- Carries three planet gears around a sun inside a fixed ring, and drives the output shaft: 8,000 N m peak, reversing, in oil.
- Datum: the planets' mid-plane on the main axis; plus is toward the output shaft.
- Planets: 108 mm across, 57 wide, at 102 mm radius, 120° apart, end play 0.2 to 0.8.
- Washer each side of a planet: 70 mm across, 1.8 thick, with a flat 30 mm from its centre facing the main axis. It must not turn.
- Planet shafts: 43 h5, ends at ±51.5. Each takes a radial 8 x 40 spring pin at +41, with an 8 mm DIN 472 circlip outside it.
- Output shaft: ANSI B92.1, 27 teeth, 8/16, 30°, from +40.5 to its collar at +77.5.
- Hardened disc, 112 s6, seated at +39.5. It and the 112 mm sun enter from the minus side.
- Room: 296 mm bore; −67 mm.
- 3,000 a year.

Each planet loads its shaft with 8,000/(3 × 0.102) = 26.1 kN, so I support the shafts in two walls joined by three posts. At this volume that is one sand casting in ductile iron, EN-GJS-700-2, with a core for the windows. The posts have 1.5° of draft and stay 5 mm off the planet tips at mid height.

The walls are 21 mm at the seats, which are bored in line to 43 N7. Between the shafts, 7 mm pockets thin the hub wall to 11.5 mm, and 85 mm spokes remain around the seats.

Milled pads, 61 mm apart, carry the washers and leave 0.4 mm end play. A 1.3 mm ledge at each pad's inner end stops the washer's flat.

The 118 mm rear opening passes the sun, the disc and the broach that cuts the spline. The rim is 280 mm, 8 mm clear all round. Radial 8 mm holes take the pins, each with a circlip groove near the rim.

CAD program (CadQuery, mm):

```python
"""Carrier. z = 0 is its rear face, at -51.5 from the brief's datum; +z points toward the output shaft."""

from math import acos, atan2, cos, hypot, pi, radians, sin, sqrt, tan
import cadquery as cq

PLANETS = 3
MODULE = 4
TEETH = 25
SUN_TEETH = 26
ORBIT_R = MODULE * (SUN_TEETH + TEETH) / 2
GEAR_W = 57
SHAFT_D = 43
WASHER_T = 1.8
WASHER_FLAT = 30
END_PLAY = 0.4
RIM_R, EDGE = 140, 1
WALL = 21
WINDOW_H = GEAR_W + 2 * WASHER_T + END_PLAY
HEIGHT = 2 * WALL + WINDOW_H
MIDDLE = HEIGHT / 2
HUB_R, HUB_H, HUB_FILLET = 68.5, 26, 1.2
HUB_FACE_R, HUB_CONE_H = 61.5, 10
TOP = HEIGHT + HUB_H
POCKET_R0, POCKET_R1, SPOKE_W = 76.5, 126.5, 85
POCKET_DEPTH, POCKET_CORNER, POCKET_FILLET, POCKET_DRAFT = 7, 12, 5, 10
SEAT_D, SEAT_CHAMFER = SHAFT_D - 0.02, 1.3  # 43 N7, a light press fit
WINDOW_W, POST_R, POST_CORNER = 118, 110, 8
CORE_DRAFT, CORE_FILLET = 1.5, 4
PAD_W, PAD_H, PAD_LEAD = 72, 2.5, 1.5  # machined lands under the washers, chamfered at the rim
LEDGE_R, LEDGE_H = ORBIT_R - WASHER_FLAT - 0.2, 1.3  # at each pad's inner end
OPENING_R = 59  # passes the sun and the thrust plate
SPLINE_TEETH, SPLINE_MODULE, SPLINE_ANGLE, SPLINE_FILLET = 27, 25.4 / 8, 30, 1
SPLINE_D = SPLINE_MODULE * (SPLINE_TEETH + 1.8)
SPLINE_BORE = SPLINE_MODULE * (SPLINE_TEETH - 1)
SPLINE_PLAY = 0.07  # gaps wider than basic, as class 5 asks, so that a full-size shaft enters
RECESS_R, RECESS_FILLET = 56, 1
PLATE_T = 10
PLATE_GAP = 0.8  # to the planets when they lie on their hub-side washers
RECESS_Z = HEIGHT - WALL - WASHER_T + PLATE_GAP + PLATE_T
PIN_D = 8
PIN_Z = HEIGHT - WALL / 2
CLIP_D = 8.4
CLIP_GROOVE_W = 0.9
CLIP_SUNK = 2.5


def polar(r, angle):
    return r * cos(angle), r * sin(angle)


def toothed(teeth, module, angle, inner_r, outer_r, fillet, backlash=0):
    """A disc with involute teeth from inner_r to outer_r, the first on +x, their tips rounded by fillet."""
    alpha = radians(angle)
    base_r = module * teeth / 2 * cos(alpha)

    def half(r):
        roll = acos(min(base_r / r, 1))
        return (pi / 2 - backlash / module) / teeth + tan(alpha) - alpha - tan(roll) + roll

    # The fillet's centre lies on the flank's parallel, which is an involute of the same base circle
    centre_r = outer_r - fillet
    tip = half(centre_r) - fillet / base_r
    flank_r = hypot(base_r, sqrt(centre_r**2 - base_r**2) + fillet)
    normal = half(flank_r) + pi / 2 - acos(base_r / flank_r)
    x, y = polar(centre_r, tip)
    dx, dy = polar(fillet, (tip + normal) / 2)
    round_r, round_a = hypot(x + dx, y + dy), atan2(y + dy, x + dx)

    flank = []
    for k in range(7):
        r = inner_r + (flank_r - inner_r) * k / 6
        flank.append((r, half(r)))
    root = flank[0][1]
    outline = cq.Workplane().moveTo(*polar(inner_r, -root))
    for k in range(teeth):
        mid = 2 * pi / teeth * k
        outline = (
            outline.spline([polar(r, mid - a) for r, a in flank[1:]], includeCurrent=True)
            .threePointArc(polar(round_r, mid - round_a), polar(outer_r, mid - tip))
            .threePointArc(polar(outer_r, mid), polar(outer_r, mid + tip))
            .threePointArc(polar(round_r, mid + round_a), polar(flank_r, mid + flank[-1][1]))
            .spline([polar(r, mid + a) for r, a in flank[-2::-1]], includeCurrent=True)
            .threePointArc(polar(inner_r, mid + pi / teeth), polar(inner_r, mid + 2 * pi / teeth - root))
        )
    return outline.close()


def spline_outline():
    """The section of the spline's gaps, closed just inside the bore."""
    return toothed(
        SPLINE_TEETH, SPLINE_MODULE, SPLINE_ANGLE, SPLINE_BORE / 2 - 0.2, SPLINE_D / 2, SPLINE_FILLET, -SPLINE_PLAY
    )


def pocket_outline():
    """The three pockets between the spokes, at the carrier's face."""
    return (
        cq.Sketch()
        .circle(POCKET_R1)
        .circle(POCKET_R0, mode="s")
        .parray(RIM_R / 2, 0, 360, PLANETS)
        .rect(RIM_R, SPOKE_W, mode="s")
        .reset()
        .vertices()
        .fillet(POCKET_CORNER)
    )


def pockets():
    return (
        cq.Workplane(origin=(0, 0, HEIGHT))
        .placeSketch(pocket_outline())
        .extrude(-POCKET_DEPTH, taper=POCKET_DRAFT)
        .edges("<Z")
        .fillet(POCKET_FILLET)
    )


def gear_room(pad_stock):
    """The cored room between the walls: three windows, which leave three posts, and six pads that stand pad_stock proud."""
    plan = (
        cq.Sketch()
        .circle(POST_R)
        .parray(ORBIT_R, 0, 360, PLANETS)
        .rect(ORBIT_R, WINDOW_W)
        .reset()
        .clean()
        .vertices()
        .fillet(POST_CORNER)
    )
    stock = (
        cq.Workplane(origin=(0, 0, HEIGHT - WALL + PAD_H))
        .polarArray(RIM_R, 0, 360, PLANETS)
        .slot2D(2 * (RIM_R - ORBIT_R) + PAD_W + 2 * PAD_H, PAD_W + 2 * PAD_H)
        .extrude(-PAD_H - pad_stock, taper=45)
    )
    return (
        cq.Workplane(origin=(0, 0, MIDDLE))
        .placeSketch(plan)
        .extrude(WINDOW_H / 2 + PAD_H, taper=CORE_DRAFT)
        .edges(">Z")
        .fillet(CORE_FILLET)
        .cut(stock)
        .mirror("XY", (0, 0, MIDDLE), union=True)
    )


def pad_cut():
    """What is milled out of one window: both pads down to their ledges, and the chamfers at the rim."""
    reach, half = RIM_R + PAD_LEAD, WINDOW_H / 2
    at_rim = cq.Workplane(origin=(RIM_R, 0, 0))
    return (
        cq.Workplane("XZ")
        .polyline([(RIM_R - PAD_LEAD, half), (reach, half + 2 * PAD_LEAD), (reach, -half - 2 * PAD_LEAD), (RIM_R - PAD_LEAD, -half)])
        .close()
        .revolve(360, (0, 0, 0), (0, 1, 0))
        .intersect(at_rim.box(RIM_R, PAD_W + 4 * PAD_H, HEIGHT, combine=False))
        .union(at_rim.box(2 * (RIM_R - LEDGE_R), PAD_W + 4 * PAD_H, WINDOW_H, combine=False))
    )


room, pads, hollows, spline = gear_room(LEDGE_H), pad_cut(), pockets(), spline_outline().extrude(TOP)

carrier = (
    cq.Workplane("XZ")
    .moveTo(OPENING_R, EDGE)
    .lineTo(OPENING_R + EDGE, 0)
    .lineTo(RIM_R - EDGE, 0)
    .lineTo(RIM_R, EDGE)
    .lineTo(RIM_R, HEIGHT - EDGE)
    .lineTo(RIM_R - EDGE, HEIGHT)
    .lineTo(HUB_R + HUB_FILLET, HEIGHT)
    .tangentArcPoint((-HUB_FILLET, HUB_FILLET))
    .lineTo(HUB_R, TOP - HUB_CONE_H)
    .lineTo(HUB_FACE_R, TOP)
    .lineTo(SPLINE_BORE / 2 + EDGE, TOP)
    .lineTo(SPLINE_BORE / 2, TOP - EDGE)
    .lineTo(SPLINE_BORE / 2, RECESS_Z + EDGE)
    .lineTo(SPLINE_BORE / 2 + EDGE, RECESS_Z)
    .lineTo(RECESS_R - RECESS_FILLET, RECESS_Z)
    .tangentArcPoint((RECESS_FILLET, -RECESS_FILLET))
    .lineTo(RECESS_R, MIDDLE)
    .lineTo(OPENING_R, MIDDLE)
    .close()
    .revolve(360, (0, 0, 0), (0, 1, 0))
    .cut(room)
    .cut(hollows)
)
for k in range(PLANETS):
    carrier = carrier.cut(pads.translate((0, 0, MIDDLE)).rotate((0, 0, 0), (0, 0, 1), 360 / PLANETS * k))
carrier = (
    carrier.cut(spline)
    .copyWorkplane(cq.Workplane(origin=(0, 0, HEIGHT)))
    .polarArray(ORBIT_R, 0, 360, PLANETS)
    .cskHole(SEAT_D, SEAT_D + 2 * SEAT_CHAMFER, 90)
)
# Spring pin holes from the rim, and their circlip grooves
for r, d, length in ((ORBIT_R, PIN_D, RIM_R), (RIM_R - CLIP_SUNK - CLIP_GROOVE_W, CLIP_D, CLIP_GROOVE_W)):
    bore = cq.Workplane("YZ", origin=(r, 0, PIN_Z)).circle(d / 2).extrude(length)
    for k in range(PLANETS):
        carrier = carrier.cut(bore.rotate((0, 0, 0), (0, 0, 1), 360 / PLANETS * k))

result = carrier
```
